Spilled liquid and 70% alcohol on a robot's deck must not run past the edge of a pipette-tip nest to the electrics below. The nest hangs under the deck on four M3 screws, at ±40 and ±51 mm from its centre, which are tightened until 1.2 mm remains between the two flat faces. About the same centre, the deck's opening is 131.5 x 89.3 mm with a 155.5 x 39 mm finger notch across its length, and the nest's flange is 140.5 x 98.3 mm, widened to 164.5 x 48 mm round the notches and to 94 x 112 mm at the screws; the joint does not move, and 600 seals are needed a year.

A static joint between two flat faces needs only a flat gasket. Soft closed-cell EPDM sponge withstands water and alcohol, and a steel-rule die cuts the whole outline and its holes in one stroke, which suits 600 a year better than a mould.

The sheet is 1.5 mm thick. In the 1.2 mm gap it is squeezed by 0.3 / 1.5 = 20%, enough to take up small unevenness in a painted deck and a cast nest. The sponge needs about 0.05 MPa for this, or 170 N over the gasket's 3400 mm², some 43 N a screw. Solid EPDM must not take its place: even at 50 Shore A it would need about 1.9 MPa, which is 4 kN on the 4.5 mm band alone, and the screw heads would sink into the cast flange before the gap came down to 1.2 mm.

The inner edge follows the deck's opening, so there is no ledge of rubber in the way of the rack. The outer edge follows the flange, which gives a sealing band 4.5 mm wide. At the screws the band widens into ears with 3.4 mm holes. These lie outside the band, with 4.6 mm of rubber between each hole and the opening, so liquid must cross the seal before it reaches a screw.

The model, in build123d:

```python
"""Nest gasket."""

from build123d import *

RIGHT = (1, 0, 0)
REAR = (0, 1, 0)
UP = (0, 0, 1)
SIDES = (-1, 1)


def square(a, b=None, u=0, v=0):
    """The four corners of an a x b pattern about (u, v)."""
    return [(u + i * a / 2, v + j * (b or a) / 2) for i in SIDES for j in SIDES]


NEST = (128.5, 86.3)
GASKET_T = 1.5
NEST_HOLES = square(80, 102)


def pads(w, h, r=0, at=((0, 0),)):
    with BuildSketch() as s, Locations(*at):
        RectangleRounded(w, h, r) if r else Rectangle(w, h)
    return s.sketch


def discs(d, at=((0, 0),)):
    with BuildSketch() as s, Locations(*at):
        Circle(d / 2)
    return s.sketch


def prism(sketch, axis, start, end, mode=Mode.ADD):
    """Extrudes a sketch, drawn in (y, z), (x, z) or (x, y), along X, Y or Z."""
    plane, way = {"X": (Plane.YZ, RIGHT), "Y": (Plane.XZ, REAR), "Z": (Plane.XY, UP)}[axis]
    return extrude(Pos(Vector(way) * min(start, end)) * (plane * sketch), abs(end - start), dir=way, mode=mode)


def nest_outline(grow, r):
    """The rack's footprint with a finger notch at each end."""
    return pads(NEST[0] + 2 * grow, NEST[1] + 2 * grow, r) + pads(NEST[0] + 24 + 2 * grow, 36 + 2 * grow, 6 + grow)


def nest_flange():
    return nest_outline(6, 7) + pads(94, 112, 5)


with BuildPart() as p:
    prism(nest_flange() - nest_outline(1.5, 5.5) - discs(3.4, NEST_HOLES), "Z", 0, GASKET_T)

result = p.part
```
